On one side of a robot's fork, this stub carries the bending wrist, lets its wires through and tells a switch when the wrist is at home. Distances run outward from the fork's middle. The wrist's seat, 30.4 mm wide, ends at 25.5 mm; a 30 x 42 x 7 mm bearing lies from 29 to 36 mm, flush with the fork. The switch's roller, 2.6 mm wide, is centred at 38.9 mm, and its near side rests 17.2 mm from the axis; it must be pressed from 96° on, and stay so to the limit of 100°. Seen from outside, the roller stands 205° anticlockwise from the way the straight hand points, and the wrist turns clockwise to its home. A bundle of 3.4 mm swings through ±100° and needs room under a cover at 49.6 mm. The stub bears about 60 N across its axis. Twenty are needed each year.

Three jobs in one piece suit printing, and 60 N is little for a 30 mm shaft, so it is PETG. It prints on its cam; then journal, cam and holes are cut to size, because bearing and switch both need true surfaces.

The journal is 30.04 mm, pressed into the bearing, with a 33 mm collar against the inner ring. The cam lies from 37 to 42.5 mm. It starts 1 mm off the fork, covers the whole roller and leaves 7 mm under the cover for the wires.

The cam's radius is 17 mm, 0.2 mm short of the roller, and rises by 1.8 mm over a short ramp. Its dwell of 70° begins at 96°, so the switch can't be released before the limit.

The 11 mm bore has eased mouths for the wires. Round it, two pressed 4 mm dowels fix the angle to the wrist, and four M3 screws hold, their heads sunk 2 mm into the cam. The heads are 3 mm high, so they stand out by 1 mm and leave the wires 6 mm there.

The model, in FreeCAD:

```python
"""J5 pivot."""

import math
import FreeCAD as App
import Part
from FreeCAD import Vector

SIDES = (-1, 1)


def polar(radius, angle, z=0):
    return Vector(radius * math.cos(math.radians(angle)), radius * math.sin(math.radians(angle)), z)


def circle(radius, count, z=0, start=0):
    """Places on a circle, evenly spaced."""
    return [polar(radius, start + k * 360 / count, z) for k in range(count)]


HOME = 96  # where a target is over its sensor, or a cam at full lift
PRESS = 0.04
LEAD = 0.5  # lead-in chamfer of seats and spigots
CLEARANCE = 3.4  # ISO 273, medium
COUNTERBORE = 6.2
BEARING = (30, 42)  # bore, outside
CAM_RADIUS = 17
CAM_LIFT = 1.8
CAM_RAMP = 3
CAM_DWELL = 70
SHORT_DOWEL = (4, 10)
FORE_HALF = 36
J5_BORE, J5_CIRCLE, J5_SPIGOT, J5_CAM_END, J5_SWITCH_ANGLE = 11, 10.5, 25.5, 42.5, 205
GRIP = 15
J5_PIVOT_SCREWS = circle(J5_CIRCLE, 4, J5_SPIGOT + GRIP, 45)
J5_DOWELS = circle(J5_CIRCLE, 2, J5_SPIGOT, 90)


def turned(profile):
    """A profile of (radius, z) revolved about the z axis."""
    points = [Vector(r, 0, z) for r, z in profile]
    face = Part.Face(Part.makePolygon(points + points[:1]))
    return face.revolve(Vector(0, 0, 0), Vector(0, 0, 1), 360)


def pocket(seat, d, depth):
    """A round pocket with a lead-in at its mouth."""
    hole = turned([(0, 0), (d / 2 + LEAD, 0), (d / 2, LEAD), (d / 2, depth), (0, depth)])
    return hole.translated(seat)


def flared_bore(d, z0, z1, flare0, flare1):
    """A way for wires, with both mouths eased."""
    return turned([(0, z0), (d / 2 + flare0, z0), (d / 2, z0 + flare0), (d / 2, z1 - flare1), (d / 2 + flare1, z1), (0, z1)])


def screw_hole(seat, head_room):
    """The clearance hole of a screw, counterbored head_room deep."""
    depth = GRIP + 0.3
    return [Part.makeCylinder(CLEARANCE / 2, depth, seat - Vector(0, 0, depth)),
            Part.makeCylinder(COUNTERBORE / 2, head_room, seat)]


def cam_outline(z):
    """A disc with a ramp up to a dwell. The dwell begins under the switch's roller when the axis is at home."""
    mid = J5_SWITCH_ANGLE + HOME + CAM_DWELL / 2
    dwell = [polar(CAM_RADIUS + CAM_LIFT, mid + k * CAM_DWELL / 2, z) for k in (-1, 0, 1)]
    feet = [polar(CAM_RADIUS, mid + side * (CAM_DWELL / 2 + math.degrees(CAM_RAMP / CAM_RADIUS)), z) for side in SIDES]
    outline = [
        Part.LineSegment(feet[0], dwell[0]),
        Part.Arc(*dwell),
        Part.LineSegment(dwell[2], feet[1]),
        Part.Arc(feet[1], polar(CAM_RADIUS, mid + 180, z), feet[0]),
    ]
    return Part.Face(Part.Wire([curve.toShape() for curve in outline]))


def stub_axle(bearing, spigot, shoulder, outer):
    """The profile of what passes through a bearing into the next link, and of its shoulder."""
    inside, outside = bearing
    seat = (inside + PRESS) / 2
    collar = inside / 2 + max(1.4, (outside - inside) / 8)
    return [(0, spigot), (seat - LEAD, spigot), (seat, spigot + LEAD), (seat, shoulder), (collar, shoulder), (collar, outer), (0, outer)]


pivot = turned(stub_axle(BEARING, J5_SPIGOT, FORE_HALF, J5_CAM_END))
cam = cam_outline(FORE_HALF + 1).extrude(Vector(0, 0, J5_CAM_END - FORE_HALF - 1))
pivot = pivot.fuse(cam).removeSplitter()

# Half of each dowel is pressed in; the next piece is pushed onto the other half.
d, length = SHORT_DOWEL
holes = [pocket(seat, d - PRESS / 2, length / 2 + LEAD) for seat in J5_DOWELS]
holes.append(flared_bore(J5_BORE, J5_SPIGOT, J5_CAM_END, 1.5, LEAD))
for seat in J5_PIVOT_SCREWS:
    holes += screw_hole(seat, 5)

for hole in holes:
    pivot = pivot.cut(hole)

result = pivot.removeSplitter()
Part.show(result)
```
